Between the last motor of a robot and its reducer sits a part that joins both to the wrist and encloses the grease between them. All positions are from the common axis.

1. Motor side: 50 mm pilot, 3 mm high; four M5 screws on a 70 mm circle at 45°. The shaft is 30 mm long and must end 10 mm beyond the reducer's seat.
2. Reducer side: 50 mm spigot, 3 mm high; 79 mm flange; six M4 screws on a 71 mm circle, from 0°; a diamond pin at radius 34.5 mm, 28°, with a 6 mm head in the reducer and a 4 mm shank pressed into this part.
3. Wrist, on the motor side: an 82 × 94 mm face with 22 mm corners round a 64 mm square opening; M5 threads at ±22, ±39.5 mm; 6 mm dowels at 0, ±40 mm.
4. The complete drive must go in and out as a unit.
5. Grease must be filled and drained from outside; no leaks.
6. Peak torque 70 N m; 300 a year.

The shaft fixes the thickness: 30 mm long less 10 mm beyond the seat leaves a 20 mm plate. I mill it from 6061-T6 to the outline of the wrist's face, 82 by 94 mm.

One 50 mm bore runs right through. It centres motor and reducer on each other in a single cut and is also the grease room. O-ring grooves round the bore on both faces seal it, and a third, square groove seals the wrist's opening. Two M10×1 ports enter from opposite sides at mid-thickness, with 3.4 mm of metal left between their threads and the grooves.

The wrist screws lie 45.2 mm from the axis in 9.5 mm counterbores, which clear the reducer's flange by about 1 mm. They can therefore be driven with the reducer in place, and the drive comes out whole. The counterbores are 6 mm deep, so the heads are sunk.

The model, in build123d:

```python
"""J6 adapter."""

import math
from typing import NamedTuple
from build123d import *

class Flat(NamedTuple):
    """A faced pad, w by h with corners r; a spigot of that diameter is left standing."""
    face: Plane
    w: float
    h: float
    r: float
    spigot: float = 0


class Bore(NamedTuple):
    """Steps (diameter, depth from the face, FIT or FREE), the widest first. A fit has a lead-in."""
    face: Plane
    steps: list


class Pocket(NamedTuple):
    face: Plane
    w: float
    h: float
    r: float
    depth: float


class Groove(NamedTuple):
    """An O-ring's groove in a face: its centre line is a circle, a slot with that much between its centres, or a square with those corners."""
    face: Plane
    d: float
    straight: float = 0
    corner: float = 0


class Holes(NamedTuple):
    """kind: drilled, reamed, tapped (blind) or tapped through. seat: a counterbore (diameter, height) above the face."""
    face: Plane
    spots: list
    d: float
    depth: float
    kind: str = "drilled"
    seat: tuple = ()
    pitch: float = 0  # of a fine thread


FIT = True
CENTRE = [(0, 0)]
WAYS = {"+X": (1, 0, 0), "-X": (-1, 0, 0), "+Y": (0, 1, 0), "-Y": (0, -1, 0), "+Z": (0, 0, 1), "-Z": (0, 0, -1)}


def facing(way, x=0, y=0, z=0):
    return Plane((x, y, z), x_dir=WAYS["+Y" if "X" in way else "+X"], z_dir=WAYS[way])


def polar(radius, angle):
    return radius * math.cos(math.radians(angle)), radius * math.sin(math.radians(angle))


def circle_of(count, pcd, start=None):
    return [polar(pcd / 2, (180 / count if start is None else start) + 360 * k / count) for k in range(count)]


def corners(w, h):
    return [(w / 2, h / 2), (-w / 2, h / 2), (-w / 2, -h / 2), (w / 2, -h / 2)]


def pair(w, h=0):
    return [(w / 2, h / 2), (-w / 2, -h / 2)]


STOCK = 3
LEAD_IN = 0.5
PITCH = {3: 0.5, 4: 0.7, 5: 0.8, 6: 1, 8: 1.25, 10: 1.5, 12: 1.75, 16: 2, 20: 2.5, 24: 3}
CLEAR = {3: 3.4, 4: 4.5, 5: 5.5, 6: 6.6, 8: 9, 10: 11, 12: 13.5, 24: 26}
DOWEL_D = 6
DOWEL_SLIP = DOWEL_D + 0.05
SHANK_D = 4
SHANK_HOLE = 7
PLUG_D = 10
PLUG_PITCH = 1
CORD, GROOVE_W, GROOVE_H = 2, 2.5, 1.6  # O-rings and their grooves


class Servo(NamedTuple):
    """Flange face at z = 0, shaft toward +z."""
    frame: float
    corner_d: float
    flange_t: float
    body_l: float
    brake: tuple  # diameter, length
    encoder: tuple  # width, length
    pilot: tuple  # diameter, height
    pcd: float
    bolt: int
    shaft: tuple  # diameter, length
    key: tuple  # DIN 6885: width, height over the shaft
    end_thread: int
    seat: float  # of the shaft's shoulder
    seal: float  # bore of the O-ring under the flange


SERVO_60 = Servo(60, 80, 7, 82, (52, 32), (42, 22), (50, 3), 70, 5, (14, 30), (5, 2), 5, 4, 53)


class StrainWave(NamedTuple):
    """The input side of the flange at z = 0, the output toward +z."""
    d: float
    flange_t: float
    body: tuple  # diameter, z of its end
    out: tuple
    spline_d: float
    case_ring: tuple
    out_ring: tuple
    ratio: float


WAVE5 = StrainWave(93, 8, (72, 29), (50, 35), 51, (8, 82, 5), (8, 30, 6), 80)
WAVE6 = StrainWave(79, 8, (62, 34), (54, 48), 43, (6, 71, 4), (6, 38, 5), 100)
WAVE6_SPIGOT = (50, 3)
WAVE_CASE_DOWEL = {WAVE5: [(WAVE5.case_ring[1] / 2, 0)], WAVE6: [polar(34.5, 28)]}
NOSE = (82, 94, 22)
ADAPTER_T = 20
NOSE_ROOM = (64, 64, 9)
NOSE_SCREWS, NOSE_DOWELS = corners(44, 79), pair(0, 80)
ADAPTER_HOLES = Holes(facing("+Z", z=ADAPTER_T - 6), NOSE_SCREWS, CLEAR[5], ADAPTER_T - 6, seat=(9.5, 6))
J6_SEALS = [Groove(face, SERVO_60.seal + CORD) for face in (facing("-Z"), facing("+Z", z=ADAPTER_T))]
NOSE_SEAL = Groove(facing("-Z"), NOSE_ROOM[0] + 5, corner=NOSE_ROOM[2] + 2.5)
J6_PORTS = {port: Holes(facing(way, side * NOSE[0] / 2, -side * 12, ADAPTER_T / 2), CENTRE, PLUG_D, 24, "tapped through", pitch=PLUG_PITCH)
            for port, way, side in (("fill", "+X", 1), ("drain", "-X", -1))}
ADAPTER_CUTS = {
    "motor seal": J6_SEALS[0],
    "reducer seal": J6_SEALS[1],
    "nose seal": NOSE_SEAL,
    **J6_PORTS,
    "pilot bore": Bore(facing("+Z", z=ADAPTER_T), [(WAVE6_SPIGOT[0], ADAPTER_T, FIT)]),
    "reducer screws": Holes(facing("+Z", z=ADAPTER_T), circle_of(*WAVE6.case_ring[:2], 0), 4, 10, "tapped"),
    "nose screws": ADAPTER_HOLES,
    "reducer dowel": Holes(facing("+Z", z=ADAPTER_T), WAVE_CASE_DOWEL[WAVE6], SHANK_D, SHANK_HOLE, "reamed"),
    "motor screws": Holes(facing("-Z"), circle_of(4, SERVO_60.pcd), 5, 11, "tapped"),
    "dowels": Holes(facing("-Z"), NOSE_DOWELS, DOWEL_SLIP, 7, "reamed"),
}


def outline(points, on=Plane.XY):
    """A closed outline through points (x, y) or (x, y, corner radius)."""
    with BuildSketch(on, mode=Mode.PRIVATE) as sketch:
        Polygon(*[p[:2] for p in points], align=None)
        for x, y, radius in (p for p in points if len(p) == 3):
            fillet(sketch.vertices().sort_by_distance((x, y, 0))[0], radius)
    return sketch.sketch


def rounded(w, h, r, on=Plane.XY):
    """A rectangle with round corners; a slot or circle where they meet."""
    with BuildSketch(on, mode=Mode.PRIVATE) as sketch:
        if 2 * r >= max(w, h):
            Circle(r)
        elif 2 * r >= min(w, h):
            SlotOverall(max(w, h), min(w, h), rotation=0 if w > h else 90)
        else:
            RectangleRounded(w, h, r)
    return sketch.sketch


def turned(profile, on=Plane.XY, mode=Mode.ADD):
    """Revolves a profile of (radius, height) about the z axis of a plane."""
    return revolve(outline(profile, Plane(on.origin, on.x_dir, -on.y_dir)), Axis(on.origin, on.z_dir), mode=mode)


def rods(d, start, end, on=Plane.XY, spots=CENTRE, mode=Mode.ADD):
    """Cylinders along the z axis of a plane."""
    with BuildSketch(on.offset(start), mode=Mode.PRIVATE) as sketch:
        with Locations(*spots):
            Circle(d / 2)
    extrude(sketch.sketch, end - start, dir=on.z_dir, mode=mode)


def bored(d, start, end, on=Plane.XY, spots=CENTRE):
    rods(d, start, end, on, spots, Mode.SUBTRACT)


def drill_depth(holes):
    """How far the drill's full diameter goes."""
    return holes.depth + {"tapped": 3 * PITCH.get(holes.d, 0), "reamed": 1}.get(holes.kind, 0)


def groove_outline(groove, wider=0):
    d = groove.d + wider
    return rounded(d, d + groove.straight, (groove.corner or groove.d / 2) + wider / 2, groove.face)


def machine(cuts):
    """Cuts the machined features into the part that is being built."""
    for cut in cuts.values():
        if isinstance(cut, Flat) and cut.spigot:
            r = cut.spigot / 2
            turned([(r, 0), (cut.r + 1, 0), (cut.r + 1, STOCK + 1), (r - LEAD_IN - 1, STOCK + 1), (r, STOCK - LEAD_IN)], cut.face, Mode.SUBTRACT)
        elif isinstance(cut, Flat):
            extrude(rounded(cut.w + 2, cut.h + 2, cut.r + 1, cut.face), STOCK + 1, dir=cut.face.z_dir, mode=Mode.SUBTRACT)
        elif isinstance(cut, Pocket):
            extrude(rounded(cut.w, cut.h, cut.r, cut.face), cut.depth, dir=-cut.face.z_dir, mode=Mode.SUBTRACT)
        elif isinstance(cut, Groove):
            extrude(groove_outline(cut, GROOVE_W) - groove_outline(cut, -GROOVE_W), GROOVE_H, dir=-cut.face.z_dir, mode=Mode.SUBTRACT)
        elif isinstance(cut, Bore):
            profile, top = [(0, 0)], 0
            for d, depth, fit in cut.steps:
                profile += [(d / 2 + LEAD_IN, -top), (d / 2, -top - LEAD_IN)] if fit else [(d / 2, -top)]
                profile, top = profile + [(d / 2, -depth)], depth
            turned(profile + [(0, -top)], cut.face, Mode.SUBTRACT)
        else:
            if cut.seat:
                bored(cut.seat[0], 0, cut.seat[1], cut.face, cut.spots)
            bored(cut.d, -cut.depth, 0, cut.face, cut.spots)
            if cut.kind == "tapped":
                bored(cut.d - PITCH[cut.d], -drill_depth(cut), 0, cut.face, cut.spots)
            if cut.kind == "reamed":
                bored(cut.d - 0.2, -drill_depth(cut), 0, cut.face, cut.spots)


with BuildPart() as part:
    extrude(rounded(*NOSE), ADAPTER_T)
    machine(ADAPTER_CUTS)

result = part.part
```
